In a battery cabinet, the breaker is reached through a removable sheet box, 253 mm wide, 158 mm high and 345 mm deep inside; design its floor, together with whatever closes the front below it, for 1,200 boxes a year. From the centre of the box's mouth and the frame's front face, the 1 mm side sheets stand on the floor 79 mm down, with outer faces 127.5 mm out and front flanges reaching 143 mm; a card guard lies 83 mm down, the posts' edges are 146 mm out, and the cover below ends 130.6 mm down, 3 mm behind the face. No gap may admit a 12 mm finger. Spring catches on modules passing underneath stand up to 127.5 mm down, but a finger can hold them about 5.5 mm lower.

Floor and front closure are one piece of 1 mm galvanised steel, laser cut with a single bend. The floor is 255 mm wide, so both side sheets stand on it and can be welded along the corners. It reaches back 345 mm to the box's rear wall and clears the card guard by 3 mm.

At the mouth it turns down into a 53 mm apron that ends 132 mm below the centre and laps the cover below by 1.4 mm. The apron widens to 286 mm, which leaves 3 mm to the posts. The wide part starts 2.5 mm under the floor line, so it stays clear of the bend and of the side flanges. Its lower corners are rounded to 5 mm.

The price of closing that gap is that the apron hangs 4.5 mm into the path of the module catches. Whoever draws a module from below must hold its catch down until it has passed.

CAD program (CadQuery, mm):

```python
"""Recess floor."""

import cadquery as cq

THIN_T = 1
COVER_W = 286
RECESS_W = 253
RECESS_H = 158
RECESS_D = 345
APRON = 53
FRONT = "XZ"

z = -RECESS_H / 2

# Section of the sheet, bent with an inner radius of one thickness
floor = (
    cq.Workplane("YZ")
    .moveTo(RECESS_D, z)
    .lineTo(THIN_T, z)
    .tangentArcPoint((-THIN_T, z - 2 * THIN_T), relative=False)
    .lineTo(-THIN_T, z - APRON)
    .lineTo(0, z - APRON)
    .lineTo(0, z - 2 * THIN_T)
    .tangentArcPoint((THIN_T, z - THIN_T), relative=False)
    .lineTo(RECESS_D, z - THIN_T)
    .close()
    .extrude(RECESS_W / 2 + THIN_T, both=True)
)

apron = (
    cq.Workplane(FRONT)
    .center(0, z - (APRON + 2.5) / 2)
    .rect(COVER_W, APRON - 2.5)
    .extrude(THIN_T)
    .edges("|Y")
    .edges("<Z")
    .fillet(5)
)

result = floor.union(apron)
```
